Up to nineteen cables of an underwater vehicle meet in this oil-filled box. Its axis lies along the hull, so level. Datum: the mounting face.

It sits on a plate with a 124 mm opening and six M6 threads at 90 mm radius, one of them at the top. Seven connectors enter through the opening; twelve more leave round the side. All have 5/8-18 threads 18 mm long, seal on a flat face, and have 25 mm hexagons. Inside, a terminal block 92 mm in diameter stands on four M4 legs at 40 mm radius, 30° above and below the level on either side.

The open end takes a compensator: a diaphragm with a 124 mm rim, 2 mm thick, working in a 110 mm bore, under a 150 mm cap with six M5 screws at 69 mm radius. It keeps the oil up to 0.27 bar over the sea, down to 3000 m. The oil must fill without trapped air, through M10 × 1 valves. Make four a year.

The oil balances the sea, so the walls carry only 0.27 bar. That allows acetal, which doesn't corrode or conduct, and turns from rod.

The connectors set the walls. The floor is 18 mm thick, their thread length. The side has 18.4 mm between the 110 mm bore and twelve milled flats. The flats are 30.8 mm wide and give each connector a flat seal. In the floor, one port is central and six stand at 38 mm radius, so all neighbours are 38 mm apart, enough for the 25 mm hexagons.

Two valve threads stand at 49.5 mm radius, top and bottom as mounted, at the edge of the bore: oil enters low and air leaves high. But the upper valve's middle lies 5.5 mm under the top of the bore, so a box that is only filled level keeps up to 9 ml of air. So it is filled on the bench in three positions, and oil is pumped in at the lower valve in each until it runs clear at the upper one. First it lies level with the upper valve on top, which also fills the ports behind plugs shorter than the floor. Then the mounting face is tipped up by 45°. The valves reach 8 mm into the 18 mm floor, so the upper one's end now stands 10 × sin 45° − 5.5 × cos 45° = 3.2 mm over the highest corner of the bore, and the air leaves by it; at 30° it would be only 0.2 mm. Last, the mounting face is turned right to the top, which frees the bubble of under 0.1 ml beside the valve's middle.

At the rim a seat 1.6 mm deep squeezes the 2 mm diaphragm by a fifth. The M5 threads stand between the side ports. A 12 mm flange takes the mounting screws.

The model, in build123d:

```python
"""Junction box."""

import math
from collections import namedtuple
from functools import cache
from build123d import *

PORT_D = 15.875
PORT_PITCH = 1.411
PORT_THREAD = 18
TIE_ANGLES = [30, 150, 210, 330]
BOX_R, BOX_BORE_R, BOX_H, BOX_BASE, BOX_FLANGE, BOX_SCREW_R = 75, 55, 70, 18, 12, 90
INLET_R, OUTLET_Z, OUTLET_ANGLES = 38, 44, list(range(15, 360, 30))
BOX_FLAT_R, FLAT_REACH = 73.4, 16  # connectors seal on flats, which reach so far past their holes
BOX_VALVE_R = 49.5  # near the lowest and the highest point of the oil; the box is tipped to let out the last air
TERMINAL_LEG_R = 40
DIAPHRAGM_R = 62
DIAPHRAGM_SEAT = 1.6
COMP_SCREW_R = 69
Z = Vector(0, 0, 1)
PITCH = {3: 0.5, 4: 0.7, 5: 0.8, 6: 1, 8: 1.25, 10: 1.5, 12: 1.75, 16: 2}
CLEAR = {3: 3.4, 4: 4.5, 5: 5.5, 6: 6.6, 8: 9, 10: 11, 12: 13.5, 16: 17.5}
SUNK_BY = 0.25  # a countersunk head under its face
Bore = namedtuple("Bore", "at way d deep sink tap pitch thread ream", defaults=(0, 0, 0, 0, False))


def sin(a):
    return math.sin(math.radians(a))


def cos(a):
    return math.cos(math.radians(a))


def tan(a):
    return math.tan(math.radians(a))


def polar(r, a, z=0):
    return Vector(r * cos(a), r * sin(a), z)


def circle_of(n, r, z=0, start=0):
    return [polar(r, start + 360 * k / n, z) for k in range(n)]


def facing(at, way):
    return Plane(Vector(at), z_dir=Vector(way)).location


def plain(points, way, d, deep, sink=0):
    return [Bore(Vector(p), Vector(way), d, deep, sink) for p in points]


def clear(points, way, size, deep, sunk=False):
    return plain([Vector(p) + Vector(way) * SUNK_BY * sunk for p in points], way, CLEAR[size], deep, 2.24 * size * sunk)


def tapped(points, way, size, thread, pitch=None, deep=None):
    pitch = pitch or PITCH[size]
    return [Bore(Vector(p), Vector(way), round(size - pitch + 0.001, 1), deep or thread + 3 * pitch, 0, size, pitch, thread) for p in points]


def ports(points, way, deep, thread=PORT_THREAD + 4):
    return tapped(points, way, PORT_D, thread, PORT_PITCH, deep)


def radial(kind, angles, r, z, *sizes, **more):
    """Holes that point at the z axis from radius r."""
    return [kind([polar(r, a, z)], polar(-1, a), *sizes, **more)[0] for a in angles]


def corners(points):
    """An outline's points, each with the middle of the arc that leads to it, if any. A third number is a chamfer, or if negative a radius."""
    out = []
    for k, p in enumerate(points):
        here = Vector(*p[:2])
        if len(p) == 2:
            out.append((here, None))
            continue
        back, on = ((Vector(*points[j % len(points)][:2]) - here).normalized() for j in (k - 1, k + 1))
        half = back.get_angle(on) / 2
        cut = p[2] if p[2] > 0 else -p[2] / tan(half)
        middle = None if p[2] > 0 else here + (back + on).normalized() * -p[2] * (1 / sin(half) - 1)
        out += [(here + back * cut, None), (here + on * cut, middle)]
    return out


def outline(points, plane=Plane.XY):
    marks = corners(points)
    edges = [Edge.make_three_point_arc(a, via, b) if via else Edge.make_line(a, b) for (a, _), (b, via) in zip(marks, marks[1:] + marks[:1]) if (b - a).length > 1e-6]
    face = Face(Wire(edges))
    return plane * (face if face.normal_at().Z > 0 else -face)


@cache
def hole_shape(d, deep, sink, tap, thread):
    mouth = max(d, sink, tap) / 2
    side = [(mouth, 0), (d / 2, (d - sink) / 2)] if sink else [(mouth, -thread), (d / 2, -thread)] if tap and thread < deep else []
    wall = mouth if tap and thread >= deep else d / 2
    lead = min(mouth, 12) if d < 45 else 0
    return Solid.revolve(outline([(0, lead), (mouth, lead), *side, (wall, -deep), (0, -deep - 0.3 * d)], Plane.XZ), 360, Axis.Z).rotate(Axis.Z, 20)


def drill(holes):
    if holes:
        add([facing(h.at, -h.way) * hole_shape(h.d, h.deep, h.sink, h.tap, h.thread) for h in holes], mode=Mode.SUBTRACT)


def diaphragm_seat(top, floor):
    return [(BOX_R, top, 0.5), (DIAPHRAGM_R + 0.4, top), (DIAPHRAGM_R + 0.4, top - DIAPHRAGM_SEAT), (BOX_BORE_R, top - DIAPHRAGM_SEAT, 0.5), (BOX_BORE_R, floor)]


def compensator_taps(top, turn=0):
    return tapped(circle_of(6, COMP_SCREW_R, top, turn), -Z, 5, 12)


JUNCTION_BOX = [(0, 0), (100, 0, 1), (100, BOX_FLANGE, 1), (BOX_R, BOX_FLANGE), *diaphragm_seat(BOX_H, BOX_BASE), (0, BOX_BASE)]
INLETS = [Vector(), *circle_of(6, INLET_R)]
BOX_INLETS = ports(INLETS, Z, BOX_BASE + 8)
BOX_VALVES = tapped(circle_of(2, BOX_VALVE_R, 0, 90), Z, 10, 12, 1, BOX_BASE + 1)
BOX_OUTLETS = radial(ports, OUTLET_ANGLES, BOX_FLAT_R, OUTLET_Z, BOX_R - BOX_BORE_R + 6)
BOX_SCREW_HOLES = clear(circle_of(6, BOX_SCREW_R, BOX_FLANGE, 30), -Z, 6, BOX_FLANGE + 1)
TERMINAL_LEGS = [polar(TERMINAL_LEG_R, a, BOX_BASE) for a in TIE_ANGLES]
JUNCTION_BOX_HOLES = BOX_INLETS + BOX_VALVES + BOX_OUTLETS + BOX_SCREW_HOLES + tapped(TERMINAL_LEGS, -Z, 4, 12) + compensator_taps(BOX_H)
profile = JUNCTION_BOX
holes = JUNCTION_BOX_HOLES
flats = BOX_OUTLETS
flats_to = BOX_H

with BuildPart() as part:
    revolve(outline(profile, Plane.XZ), Axis.Z)
    for h in flats:
        way = math.copysign(1, flats_to - h.at.Z)
        with BuildSketch(Plane(h.at - Z * way * FLAT_REACH, -h.way, Z * way)):
            Rectangle(10, 40, align=(Align.MIN, Align.CENTER))
        extrude(amount=abs(flats_to - h.at.Z) + FLAT_REACH, mode=Mode.SUBTRACT)
    drill(holes)

result = part.part
```
